Background: two rod pins and two wrist stubs of a palletizing robot sit at the bottom of round recesses. Their bearings are packed with grease for life. The recesses must be closed against dust, by one part that suits all four.

Depths are below the surrounding face.
- Recess: 88 mm in diameter, at least 17 mm deep; face at least 109 mm across
- Rod pins: thread and nut end 5 mm deep, 58 mm across
- Wrist stubs: a flange 84 mm across, about 6.5 mm deep; on it six screw heads, 81 mm across all, that end 0.5 mm deep
- Headroom: as the robot moves, the rod pin on the crank passes under the turret's cheek, which lies 8 mm above the face
- Removable for repair without damage to the painted face
- 600 a year; no load

The wrist is the tighter of the two places, so it sets the inside. The spigot is 6 mm long and ends 0.5 mm above the stub's flange. Its hollow is 83 mm wide, which clears the ring of screw heads by 1 mm, and goes 2 mm above the face, so the heads have 2.5 mm over them. The rod pins' nuts are smaller and lie deeper, so the same cap fits there.

That leaves a spigot wall of 2.5 mm. It is pressed in with 0.09 mm of oversize and needs no screws or threads, since nobody greases these pivots.

The cap is turned from 6061 bar in one simple shape, with a 4 mm top and a rim of 96 mm. It stands 6 mm above the face and so passes 2 mm under the turret's cheek; it must be pressed fully home. A step of 1.5 mm under the rim takes a lever when the cap has to come off. The lever would bear on the painted face, so a strip of 0.5 mm sheet steel is laid under it, which leaves 1 mm for the lever's tip.

CAD program (CadQuery, mm):

```python
"""Pivot cap."""

import cadquery as cq

LEAD_IN = 0.8
PRESS = 0.09
FORK_SEAT = (88, 17)
CAP_D = 96
CAP_SPIGOT = 6
CAP_PRY = 1.5  # a step under the rim for a lever
CAP_THICK = 6
CAP_INSIDE = (FORK_SEAT[0], 83, 2)


def cap(d, thick, spigot, hollow, floor):
    r_spigot = (spigot + PRESS) / 2
    r_pry = d / 2 - CAP_PRY
    r = d / 2
    profile = [
        (0, -CAP_SPIGOT),
        (r_spigot - LEAD_IN, -CAP_SPIGOT),
        (r_spigot, -CAP_SPIGOT + LEAD_IN),
        (r_spigot, 0),
        (r_pry - LEAD_IN, 0),
        (r_pry, LEAD_IN),
        (r_pry, CAP_PRY),
        (r - LEAD_IN, CAP_PRY),
        (r, CAP_PRY + LEAD_IN),
        (r, thick - LEAD_IN),
        (r - LEAD_IN, thick),
        (0, thick),
    ]
    cover = cq.Workplane("XZ").polyline(profile).close().revolve(360, (0, 0), (0, 1))
    inside = (
        cq.Workplane("XY")
        .workplane(offset=-CAP_SPIGOT)
        .circle(hollow / 2)
        .extrude(CAP_SPIGOT + floor)
    )
    return cover.cut(inside)


result = cap(CAP_D, CAP_THICK, *CAP_INSIDE)
```
